Each sampler has two of these, so 600 a year. One sits on a swinging lever and pushes a ratchet wheel on by a tooth; the other sits on a fixed stud and stops the wheel from turning back.

Datum is the wheel's axis, with a tooth's radial face at 0°. The brass wheel is 4 mm thick and has 32 teeth, with tips at radius 30 mm and roots at 26.4 mm. The pawl swings on a 3.94 mm journal at radius 35.5 mm, 26° round from that face. The journal's shoulder is level with the wheel's underside, and a clip sits 3.15 mm above it. A spring with 0.5 mm wire hooks on at radius 35 mm, 39° round, and pulls with up to 5 N.

If the drum jams, the tooth pushes back with about 90 N. The nose slides over a tooth at each cycle, lightly greased.

Load must pull the nose in, never throw it out. The tooth's push acts at radius 28.2 mm and passes 3.7 mm inside the pivot, which turns the nose toward the wheel. The spring then does not have to hold it in against the load.

To reach the radial face past the tooth tips, the pawl is hooked: a nose of 0.9 mm radius, a knee, then the pivot's boss. The knee is 3.6 mm wide and 3 mm thick. There, 90 N at a 4.8 mm lever gives 430 / 6.5 = 66 MPa, so strength is ample and wear decides the material. I use 420 stainless, milled soft and then hardened. The pivot bore is ground last, after hardening has moved it.

At 3 mm the pawl stays within the wheel's thickness and has 0.15 mm under the clip. A 2 mm eye in the tail takes the hook.

The model, in FreeCAD:

```python
"""Pawl. Its origin is on the pivot's axis, at the face that lies on the journal's shoulder; the tooth's radial face is at 60 degrees here, not at 0."""

import math
import FreeCAD as App
import Part
from FreeCAD import Vector


def polar(radius, angle):
    return Vector(radius * math.cos(math.radians(angle)), radius * math.sin(math.radians(angle)), 0)


def swung(point, angle):
    c, s = math.cos(math.radians(angle)), math.sin(math.radians(angle))
    return Vector(point[0] * c - point[1] * s, point[0] * s + point[1] * c, 0)


TOOTH_ANGLE = 60
PAWL_T, PAWL_PIVOT_D, PAWL_NOSE_R, PAWL_BOSS = 3, 4, 0.9, 4.2
PAWL_PIVOT = polar(35.5, TOOTH_ANGLE + 26)
PAWL_NOSE = swung((28.2, PAWL_NOSE_R), TOOTH_ANGLE)
PAWL_KNEE, PAWL_KNEE_R = swung((33, 3), TOOTH_ANGLE), 1.8
PAWL_TAIL, PAWL_TAIL_R, PAWL_EYE = polar(35, TOOTH_ANGLE + 39), 2.5, 2


def tangent(a, ra, b, rb):
    """Ends of the line that touches both circles on the right of the way from a to b."""
    way = math.degrees(math.atan2(b.y - a.y, b.x - a.x))
    lean = math.degrees(math.acos((ra - rb) / a.distanceToPoint(b)))
    return a + polar(ra, way - lean), b + polar(rb, way - lean)


def crossing(a, b, c, d):
    """Point where the line through a and b meets the line through c and d."""
    u, v = b - a, d - c
    return a + u * ((c - a).cross(v).z / u.cross(v).z)


def line(a, b):
    return Part.LineSegment(a, b).toShape()


def arc(centre, radius, a, b):
    """The shorter arc from a to b."""
    out = (a + b) * 0.5 - centre
    return Part.Arc(a, centre + out * (radius / out.Length), b).toShape()


def from_pivot(point):
    return point - PAWL_PIVOT


nose, knee, tail = map(from_pivot, (PAWL_NOSE, PAWL_KNEE, PAWL_TAIL))
boss = Vector(0, 0, 0)

# tangents, counterclockwise: out from the nose to the tail, then back
nose_out, knee_in = tangent(nose, PAWL_NOSE_R, knee, PAWL_KNEE_R)
knee_out, boss_in = tangent(knee, PAWL_KNEE_R, boss, PAWL_BOSS)
boss_out, tail_in = tangent(boss, PAWL_BOSS, tail, PAWL_TAIL_R)
tail_line = tangent(tail, PAWL_TAIL_R, boss, PAWL_BOSS)
boss_line = tangent(boss, PAWL_BOSS, knee, PAWL_KNEE_R)
nose_line = tangent(knee, PAWL_KNEE_R, nose, PAWL_NOSE_R)
tail_out, nose_in = tail_line[0], nose_line[1]
heel = crossing(*tail_line, *boss_line)
throat = crossing(*boss_line, *nose_line)

pawl_outline = Part.Wire([
    line(nose_out, knee_in),
    arc(knee, PAWL_KNEE_R, knee_in, knee_out),
    line(knee_out, boss_in),
    arc(boss, PAWL_BOSS, boss_in, boss_out),
    line(boss_out, tail_in),
    arc(tail, PAWL_TAIL_R, tail_in, tail_out),
    line(tail_out, heel),
    line(heel, throat),
    line(throat, nose_in),
    arc(nose, PAWL_NOSE_R, nose_in, nose_out),
])

pawl = Part.Face(pawl_outline).extrude(Vector(0, 0, PAWL_T))
throat_middle = throat + Vector(0, 0, PAWL_T / 2)
pawl = pawl.makeFillet(1.6, [e for e in pawl.Edges if e.CenterOfMass.distanceToPoint(throat_middle) < 0.01])
pawl = pawl.cut(Part.makeCylinder(PAWL_PIVOT_D / 2, PAWL_T))
pawl = pawl.cut(Part.makeCylinder(PAWL_EYE / 2, PAWL_T, tail))  # takes the spring's hook

result = pawl
Part.show(result)
```
